**Background:** A motor-driven screw tunes a vacuum capacitor by lifting a rod that cannot turn. The nut joins the two. Heights are from the rod's top face.

**Requirements**

- Screw: greased stainless steel, 5/16-18 UNC. Its tip is 1 mm below the face with the rod at its lowest, and 21.2 mm below at its highest.
- Rod: an 18 mm copper head with a 12.2 mm mouth 3 mm deep, then an M12 × 1 thread down to 10.6 mm, then an 11 mm hole. A key round the nut can hold the rod by a slot in its face.
- As the rod rises, the nut enters a 14.5 mm bore. At the top, a ring on the screw is 14.5 mm above the face.
- The pull is 200 N in normal running. A stalled motor gives 0.26 N m and about 410 N, either way.
- Life is 50,000 sweeps of 14.3 turns.
- The nut must be replaceable from above.
- Make 2,000 a year.

This is the wearing half of the drive, so it is a separate piece of CuSn12 bronze, which runs well on greased stainless steel. It is turned from bar and tapped with a stock 5/16-18 tap.

The threaded body is 12 mm long, or 8.5 turns. With about 17 mm² of flank a turn, 200 N gives 200/(8.5 × 17) = 1.4 MPa, a low pressure for a thread that must last 50,000 sweeps. At the top of the stroke it stays about 2.5 mm below the ring. Its 14 mm diameter passes the 14.5 mm bore with 0.25 mm a side.

Below it, a 9 mm shank carries M12 × 1 on its last 6.5 mm, of which 6 mm, with the end chamfer, lie in the rod's thread. The shank is bored to 8.2 mm to clear the screw. The shoulder seats on the rod's face and takes the push when the motor stalls downward. The screw then also turns the nut the way it unscrews, with up to 0.26 N m, so the M12 thread is set in thread locker of a grade that hand tools can undo.

A slot 1.5 mm wide and deep across the top takes a driver, so the nut comes out from above.

The model, in build123d:

```python
"""Travelling nut. z = 0 is the shoulder that seats on the rod."""

from build123d import *

FIT = 0.03  # play of a sliding or centring fit, off the shaft
EDGE = 0.3
FINE = 1  # pitch of the shank's M12 thread
SCREW_D = 7.94
NUT_D = 14
NUT_L = 12
SHANK_D = 12
SHANK_L = 9
SHANK_BORE = 8.2
SLOT_W = 1.5
UP = (Align.CENTER, Align.CENTER, Align.MIN)
CUT = Mode.SUBTRACT


def barrel(d, z0, z1, mode=Mode.ADD):
    """A round step or bore on the piece's axis."""
    with Locations((0, 0, z0)):
        Cylinder(d / 2, z1 - z0, align=UP, mode=mode)


def rims(part, *circles):
    """The round edges on the piece's axis, each given as (diameter, z)."""
    return [e for e in part.edges().filter_by(GeomType.CIRCLE) for d, z in circles
            if abs(2 * e.radius - d) < 1e-3 and (e.arc_center - Vector(0, 0, z)).length < 1e-3]


shank = SHANK_D - FIT
with BuildPart() as nut:
    barrel(NUT_D, 0, NUT_L)
    barrel(shank, -SHANK_L, 0)
    chamfer(rims(nut, (NUT_D, NUT_L)), EDGE)
    chamfer(rims(nut, (shank, -SHANK_L)), 0.7 * FINE)
    barrel(SHANK_BORE, -SHANK_L, 0, CUT)
    barrel(SCREW_D, 0, NUT_L, CUT)
    with Locations((0, 0, NUT_L)):
        Box(NUT_D, SLOT_W, 2 * SLOT_W, mode=CUT)  # for the driver

result = nut.part
```
